Idle shaft at the loading end of a two-chain conveyor. It turns with the chains and keeps them in step, so that the rods between them stay square.

- Datum: the middle of the shaft.
- Two sprockets with their teeth at ±616 mm. Their hubs are bored 40 mm, reach from 579 to 623 mm and take keys 12 × 8 × 40 mm. Both hubs have the keyway in line with a tooth gap.
- Two take-up bearings at ±680 mm, bore 30 mm. Their inner rings reach from 664 to 702 mm and have a set screw at 697.5 mm.
- The bearings slide 60 mm to tension the chains. Hubs and bearings go on from the ends.
- Worst load: one chain jams in its return run while the drive pulls with 190 N m on an 82.2 mm radius. Both its runs then pull with 2,311 N.
- Up to 5.9 rpm, in alkaline water and steam.
- 40 a year.

To keep the chains in step, both sprockets are keyed to one solid shaft, with the two keyways milled in the same line. I turn it from stainless 304 bar, 1,410 mm long.

The body is 40 mm across, less 0.02 mm so that the hubs slide on, and 1,320 mm long. The keyways are 12 mm wide, 5 mm deep and 40 mm long, centred at ±601 mm, within the hubs.

The ends step down to 30 mm journals, 45 mm long. A hub passes over them freely before its bearing goes on. The shoulders lie 4 mm inside the bearing rings and limit any drift if a set screw slips. The ends stand 3 mm beyond the rings, so the screws press on full metal.

With one chain jammed, the nearer bearing takes 2 × 2,311 × 1,296 / 1,360 = 4,404 N. At a 64 mm lever, that bends the keyed section with 282 N m, or 53 MPa. The journal's root sees about 33 MPa.

The part in OpenSCAD (millimetres):

```openscad
// Tail shaft.

$fn = 96;

SIDES = [1, -1];  // both ends
EDGE = 1;  // chamfer on turned pieces
KEY = [12, 8, 5];  // DIN 6885, for the shaft: width, height, depth in the shaft
SHAFT_D = 40;
JOURNAL_D = 30;
KEY_X = 601;
KEY_L = 40;
SHAFT_FIT = 0.02;
TAKE_UP_X = 680;
TAIL_HALF = TAKE_UP_X + 25;
TAIL_SHOULDER = TAKE_UP_X - 20;

key_floor = SHAFT_D / 2 - KEY[2];

// Round bar along x, centred, with both ends chamfered
module turned(d, half) {
    r = d / 2;
    rotate([0, 90, 0])
        rotate_extrude()
            polygon([
                [0, -half],
                [r - EDGE, -half],
                [r, -half + EDGE],
                [r, half - EDGE],
                [r - EDGE, half],
                [0, half]
            ]);
}

module slot(length, width) {
    hull()
        for (s = SIDES)
            translate([s * (length - width) / 2, 0])
                circle(d = width);
}

module keyways() {
    for (s = SIDES)
        translate([s * KEY_X, 0, key_floor])
            linear_extrude(SHAFT_D / 2)
                slot(KEY_L, KEY[0]);
}

difference() {
    union() {
        turned(SHAFT_D - SHAFT_FIT, TAIL_SHOULDER);
        turned(JOURNAL_D - SHAFT_FIT, TAIL_HALF);
    }
    keyways();
}
```
